Piston of a double-acting air cylinder, 600 a year.

- Bore 50 mm, hard anodised; air at 4 to 8 bar on either side.
- Heights from the cylinder's floor: the lower stop is a fixed flange, 28 mm across, with its top at 4.9 mm. The upper stop is the cover, at 28.3 mm; a recess in its middle, 13 mm across and 3.6 mm deep, has room for a screw's head. Travel between them must be 19.2 mm.
- Air for the underside enters through a slit in the wall, from 0.1 to 1.3 mm high. Nothing that seals or guides may run across it.
- The rod, 13.95 mm in diameter, comes up through the flange and has an M6 thread in its end. An O-ring 7 x 1.5, let into that end round the thread, seals against the piston.
- Side loads from the rod reach the piston.
- Magnetic switches outside the bore, about 31 mm from the axis, must sense it however it is turned.

The stops are 23.4 apart and the travel is 19.2, so the web between the two stop faces is 4.2 thick. Of that, 1.5 is a socket that centres the rod, and 2.7 is left under the head of its M6 screw.

The rim can be deeper than the web, because it hangs down round the flange in a recess 29 across. At 8.6 it has room for a guide band and an O-ring. With the piston down, its underside is 0.5 above the floor, and the 0.9 land below the band's groove keeps the band above the slit.

Only band and ring touch the bore: the metal is 49.6 across, 0.2 clear all round. The ring's groove has a root of 45.8 for a 45 x 2.5 ring. A pocket in the underside, 42.2 across, takes a ring magnet, which looks the same from every side. I turn it from 7075-T6 with socket and grooves in one chucking.

The part in build123d (millimetres):

```python
"""Piston. z = 0 is its underside."""

import math
from build123d import *

POINT = 140  # angle of the drills' points
BREAK = 0.3  # broken edges and mouths of holes
BORE = 50
PISTON_D = BORE - 0.4
RING_ROOT_D = 45.8  # stretches the ring 2% and squeezes it 15%
PISTON_GROOVE_W = 3.15
BAND_ROOT_D = 46.9  # for strip of 1.55
BAND_GROOVE_W = 2.65
LAND = 0.9  # under and over the band
TOP_LAND = 1
RING_GROOVE_Z = 2 * LAND + BAND_GROOVE_W
PISTON_T = RING_GROOVE_Z + PISTON_GROOVE_W + TOP_LAND
HUB_T = 2.7  # between the screw's head and the rod
SOCKET_DEPTH = 1.5  # the rod's end sits in the piston
RECESS_D = 29  # takes the fixed flange
RECESS_DEPTH = PISTON_T - HUB_T - SOCKET_DEPTH
PISTON_HOLE = 6.4
MAGNET_D = 42  # a ring, which reaches the switches however the piston is turned
MAGNET_T = 3
MAGNET_POCKET_D = MAGNET_D + 0.2
MAGNET_POCKET_DEPTH = MAGNET_T + 0.2
ROD_BORE = 14  # H7, the socket for the rod
FAR = Plane((0, 0, 0), x_dir=(1, 0, 0), z_dir=(0, 0, -1))


def point_length(d):
    return d / 2 / math.tan(math.radians(POINT / 2))


def turned(outline):
    """A solid of revolution about z from (radius, z) corners."""
    with BuildPart() as solid:
        with BuildSketch(Plane.XZ):
            Polygon(*outline, align=None)
        revolve(axis=Axis.Z)
    return solid.part


def drill(face, places, *steps, mouth=BREAK, point=True):
    """Cuts a stepped hole, each step a (diameter, depth), into the piece at each place on a face."""
    r = steps[0][0] / 2
    outline, top = [(0, 0)] + [(r + mouth, 0)] * bool(mouth), mouth
    for d, depth in steps:
        outline += [(d / 2, -top), (d / 2, -depth)]
        top = depth
    outline.append((0, -top - point * point_length(steps[-1][0])))
    with Locations(face), Locations(*places):
        add(turned(outline), mode=Mode.SUBTRACT)


with BuildPart() as piston:
    with BuildSketch(Plane.XZ):
        Rectangle(PISTON_D / 2, PISTON_T, align=Align.MIN)
        chamfer(vertices().group_by(Axis.X)[-1], BREAK)
        for root, z, width in ((BAND_ROOT_D, LAND, BAND_GROOVE_W), (RING_ROOT_D, RING_GROOVE_Z, PISTON_GROOVE_W)):
            with Locations((root / 2, z)):
                Rectangle(PISTON_D, width, align=Align.MIN, mode=Mode.SUBTRACT)
    revolve(axis=Axis.Z)

    # The magnet's pocket, the recess for the flange, and the rod's socket
    drill(FAR, [(0, 0)], (MAGNET_POCKET_D, MAGNET_POCKET_DEPTH), (RECESS_D, RECESS_DEPTH), point=False)
    drill(FAR.offset(-RECESS_DEPTH), [(0, 0)], (ROD_BORE, SOCKET_DEPTH), (PISTON_HOLE, PISTON_T), point=False)

result = piston.part
```
